- Job: join a strain-wave gear's output to a robot's forearm, and sit in the one bearing that carries that forearm.
- Datum: the gear's output face; forward is positive.
- Gear: output 84 across, standing 5 mm proud of its 92 mm body; eight M6 threads on a 70 circle and a 6 mm pin hole on the same circle.
- Bearing: crossed roller, preloaded, 110 bore, from −11 to +1. A tight seat would overload it. Its inner ring needs a shoulder in front and a clamp ring behind.
- Fixed ring round the neck: bored 128, up to +10.
- Forearm: seats at +22, in a 138 mm bore 11 deep, with eight M6 screws on a 126 circle and a 6 mm pin.
- Cable tube on the axis: 25 mm end, 26 mm body behind it.
- Loads: 400 N m tilting, 88 N m torque. 400 pieces a year.

Everything that must run true to the forearm meets here, so bearing seat, registers and bores are turned in one chucking. C45 expands like the bearing's steel, which keeps the fit the same when warm, and it gives short threads strength.

The bearing seat is 109.975 mm, a light slip fit that adds nothing to the preload. A 117 mm neck forms the ring's front shoulder and clears the fixed ring. Behind, the skirt is bored 94 mm to pass over the gear's body. Its 8 mm wall has twelve M4 threads for the clamp ring.

The gear's screws sit in recesses on an 8 mm web, below the forearm's face. At 10 kN each they hold 8 × 10,000 × 0.15 × 0.035 = 420 N m by friction, well over 88. The front disc is 137.9 mm across and 10 thick, tapped right through for the forearm. A 25 mm bore centres the cable tube, and the tube's larger body stops against it. One 6 mm pin hole on each side sets the angle.

CAD program (FreeCAD, mm):

```python
"""J4 hub. z points forward; the gear's output face, the brief's zero, lies at z = 150."""

import math
import FreeCAD as App
import Part
from FreeCAD import Vector

HUB_PLAY = 0.1
ROLLER_PLAY = 0.025  # off the seat of the preloaded crossed roller bearing (about g6), which a tight fit would overload
LEAD = 0.5  # chamfer on spigots and at the mouths of seats
PITCH = {3: 0.5, 4: 0.7, 5: 0.8, 6: 1, 8: 1.25, 10: 1.5, 12: 1.75, 16: 1.5, 20: 1.5, 24: 1.5, 30: 1.5, 42: 1.5}  # from M16 they are fine threads
CLEARANCE = {3: 3.4, 4: 4.5, 5: 5.5, 6: 6.6, 8: 9, 10: 11, 16: 16.5}
DRILL_POINT = 140
WAVE_4 = {"body": 92, "output": 84, "reach": 36, "output_circle": 70, "output_count": 8}
BEARING_6805 = (25, 37, 7)
CROSSED_ROLLER = (110, 135, 12)  # carries the forearm alone: 1470 N m static, against 400 at J3's peak torque
J4_SEAT = 114
ROLLER_X, ROLLER_SHOULDERS, RING_CIRCLES = 139, (117, 128), (102, 146)  # J4's bearing; inner and outer shoulder, and the screws of their clamp rings
BELL_X = 161
HUB_FACE = 172
HUB_D = 138
HUB_CIRCLE = 126


def top(z):
    return App.Placement(Vector(0, 0, z), App.Rotation())


def under(z):
    return App.Placement(Vector(0, 0, z), App.Rotation(Vector(1, 0, 0), 180))


def polar(r, angle):
    return r * math.cos(math.radians(angle)), r * math.sin(math.radians(angle))


def circle_of(d, count, start=0):
    return [polar(d / 2, start + 360 * k / count) for k in range(count)]


def turned(profile):
    """Revolves (radius, height) corners about the z axis."""
    points = [Vector(r, 0, z) for r, z in profile]
    face = Part.Face(Part.makePolygon(points + points[:1]))
    return face.revolve(Vector(0, 0, 0), Vector(0, 0, 1), 360)


def shank(d, z0, z1, lead0=LEAD, lead1=LEAD):
    """Corners of a turned diameter from z0 to z1, with a chamfer at the ends that have one."""
    r, way = d / 2, math.copysign(1, z1 - z0)
    return [*([(r - lead0, z0), (r, z0 + way * abs(lead0))] if lead0 else [(r, z0)]), *([(r, z1 - way * abs(lead1)), (r - lead1, z1)] if lead1 else [(r, z1)])]


def mouth(d, z0, z1, lead0=LEAD, lead1=LEAD):
    """The same for a bore."""
    return shank(d, z0, z1, -lead0, -lead1)


def holes(plane, points, d, deep, size=0, thread=0, recess=None):
    """The solids to cut away, one at each point of the plane."""
    r = d / 2
    profile = [(0, -deep - r / math.tan(math.radians(DRILL_POINT / 2))), (r, -deep)]
    profile += [(r, -thread), (size / 2, -thread), (size / 2, 0)] if thread else [(r, 0)]
    profile += [(recess[0] / 2, 0), (recess[0] / 2, recess[1]), (0, recess[1])] if recess else [(0, 0)]
    tool = turned(profile)
    return [tool.transformed((plane * App.Placement(Vector(x, y, 0), App.Rotation())).toMatrix()) for x, y in points]


def tapped(plane, points, size, thread):
    """Threads from the plane down; the tap drill goes three pitches deeper."""
    return holes(plane, points, round(size - PITCH[size] + 0.01, 1), thread + 3 * PITCH[size], size, thread)


def passing(plane, points, size, thick, recess=None):
    """Clearance holes for screws whose heads bear on the plane. recess: (diameter, height) cleared above the plane."""
    return holes(plane, points, CLEARANCE[size], thick + 0.5, recess=recess)


def reamed(plane, points, size, deep):
    """H7 holes for dowels, drilled 2 deeper"""
    return holes(plane, points, round(size - 0.2, 1), deep + 2, size, deep)


def wave_output_points(w):
    return circle_of(w["output_circle"], w["output_count"], 180 / w["output_count"])


def output_pin(w, plane, size, deep):
    """The dowel's hole, between two screws."""
    return reamed(plane, [(w["output_circle"] / 2, 0)], size, deep)


ROLLER_END, HUB_BACK, J4_OUTPUT = ROLLER_X + CROSSED_ROLLER[2], ROLLER_X + 1.5, J4_SEAT + WAVE_4["reach"]
SKIRT_BORE = WAVE_4["body"] + 2
HUB_PROFILE = [*shank(CROSSED_ROLLER[0] - ROLLER_PLAY, HUB_BACK, ROLLER_END, LEAD, 0), *shank(ROLLER_SHOULDERS[0], ROLLER_END, BELL_X + 1, 0, 0), *shank(HUB_D - HUB_PLAY, BELL_X + 1, HUB_FACE),
               *mouth(BEARING_6805[0], HUB_FACE, J4_OUTPUT), *mouth(WAVE_4["output"], J4_OUTPUT, J4_OUTPUT - 4, 0, LEAD), *mouth(SKIRT_BORE, J4_OUTPUT - 4, HUB_BACK, 0, LEAD)]
HUB_RING_TAPS = tapped(under(HUB_BACK), circle_of(RING_CIRCLES[0], 12, 15), 4, 8)
HUB_SCREWS = passing(top(J4_OUTPUT + 8), wave_output_points(WAVE_4), 6, 8, (11, HUB_FACE - J4_OUTPUT - 8))
HUB_TAPS = tapped(top(HUB_FACE), circle_of(HUB_CIRCLE, 8, 22.5), 6, HUB_FACE - BELL_X - 1)
HUB_PINS = output_pin(WAVE_4, under(J4_OUTPUT), 6, 7) + reamed(top(HUB_FACE), [(HUB_CIRCLE / 2, 0)], 6, 6)

result = turned(HUB_PROFILE).cut(HUB_SCREWS + HUB_TAPS + HUB_RING_TAPS + HUB_PINS)
Part.show(result)
```
